The hooves of a llama robot stick out furthest, so they meet shoes and shins. This is the cover of one, for two of the four legs.

Datum: the hoof's axis, on top of its flat sole; x away from the body's end, y away from its side.
- Sole: 96 mm radius. Foam fills the hoof.
- The leg above ends at z = 60, in a disc of 103 mm radius centred at (-30, -40).
- The body's corner fills x < -2, y < -65.
- A hard strut stands inside, x -6 to 6. Its toe reaches y = 67, z 4 to 36; above that its shank reaches y = 15 and runs on up into the leg. An 8 mm radius fills the corner between the two, out to y = 23. In the leg, the heads of the strut's bolts stand out to x = 13.3.
- To take a leg off, it is moved 15 mm in x, then away in y.
- Gates allow y = 155 at most.
- Mud, wet grass. Ten a year.

Nothing hard may be felt from outside, yet the strut has to slide out. I shape the cover as a low, round hoof: 96 mm radius at the sole, 105 mm at 20 mm up, drawn in to 68 mm at the top. That leaves 38 mm between the toe's end and the widest part: 3 mm of play and, inside the plush, 34 mm for foam.

The cover is cut away at the body's corner. It also lines a pocket for the strut, open towards the body. The pocket is 39 mm wide in x: behind the strut there are 18 mm, for the 15 mm move and 3 mm of play; in front there are 9 mm, as in the leg above, where the bolts' heads need them. For the toe it reaches y = 70, up to 38 mm high; above that only y = 26, 3 mm past the strut's corner radius, so most of the foam stays.

Brown plush in six gores, sewn and turned, gives the round form at ten a year with no tool but a pattern.

The model, in FreeCAD:

```python
"""Hoof A."""

import FreeCAD as App
import Part
from FreeCAD import Vector

BOX_L, BOX_W = 780, 560
PANEL_T = 4
ROOM_X = BOX_L / 2 - PANEL_T
FUR = 0.3
HOOF_X = 392
HOOF_Y = 345
HOOF_H = 60
HOOF_RIM = 96
HOOF_TOP = 68
HOOF_FOLDS = [(0, HOOF_RIM), (8, 104), (20, 105), (38, 97), (53, 82), (HOOF_H, HOOF_TOP)]
HOOF_PAD_H = 38
STRUT_T = 12
STRUT_R = 8
STRUT_PLAY = 3
SHANK_OUT = 360
TOE_Y = 412
LEG_SHIFT = 15
BOLT_ROOM = 9
SLOT_R = 6
SLOT_FROM, SLOT_TO = ROOM_X - LEG_SHIFT - STRUT_PLAY, ROOM_X + STRUT_T + BOLT_ROOM


def largest(shape):
    return max(shape.Solids, key=lambda solid: solid.Volume)


def corner(x, y, z=1000, grow=0):
    """The corner of the body box that a plush piece is tucked round."""
    return Part.makeBox(2000, 2000, 2000, Vector(x + grow - 2000, y + grow - 2000, z + grow - 2000))


def cover(outside, pad):
    """Fur stretched over its pad."""
    return largest(outside.cut(pad).removeSplitter())


def sleeve(folds, inset):
    """A turned shape through (height, radius) folds."""
    height = folds[-1][0]
    top = height - inset
    points = [Vector(r - inset, 0, z * top / height) for z, r in folds]
    fold = Part.BSplineCurve()
    fold.interpolate(points)
    rest = Part.makePolygon([points[-1], Vector(0, 0, top), Vector(0, 0, 0), points[0]])
    profile = Part.Face(Part.Wire([fold.toShape()] + rest.Edges))
    shape = profile.revolve(Vector(0, 0, 0), Vector(0, 0, 1), 360)
    return shape.rotated(Vector(0, 0, 0), Vector(0, 0, 1), 250)


def pocket(x, y, start, end, grow, top=1000):
    """Room for the leg strut from y = start to end, in a piece whose axis stands at x, y."""
    room = Part.makeBox(
        SLOT_TO - SLOT_FROM + 2 * grow,
        end - start + 2 * grow,
        2000,
        Vector(SLOT_FROM - x - grow, start - y - grow, top + grow - 2000),
    )
    upright = [e for e in room.Edges if e.BoundBox.ZLength > 1000]
    return room.makeFillet(SLOT_R + grow, upright)


def hoof_corner(grow):
    return corner(BOX_L / 2 - HOOF_X, BOX_W / 2 - HOOF_Y, grow=grow)


def shank_pocket(grow, start=BOX_W / 2):
    return pocket(HOOF_X, HOOF_Y, start, SHANK_OUT + STRUT_R + STRUT_PLAY, grow)


def toe_pocket(grow, start=BOX_W / 2, top=HOOF_PAD_H - FUR):
    return pocket(HOOF_X, HOOF_Y, start, TOE_Y + STRUT_PLAY, grow, top)


def hoof_shape(inset):
    room = hoof_corner(inset).fuse([shank_pocket(inset), toe_pocket(inset)]).removeSplitter()
    return sleeve(HOOF_FOLDS, inset).cut(room).removeSplitter()


def make_hoof_a():
    return cover(hoof_shape(0), hoof_shape(FUR))


result = make_hoof_a()
Part.show(result)
```
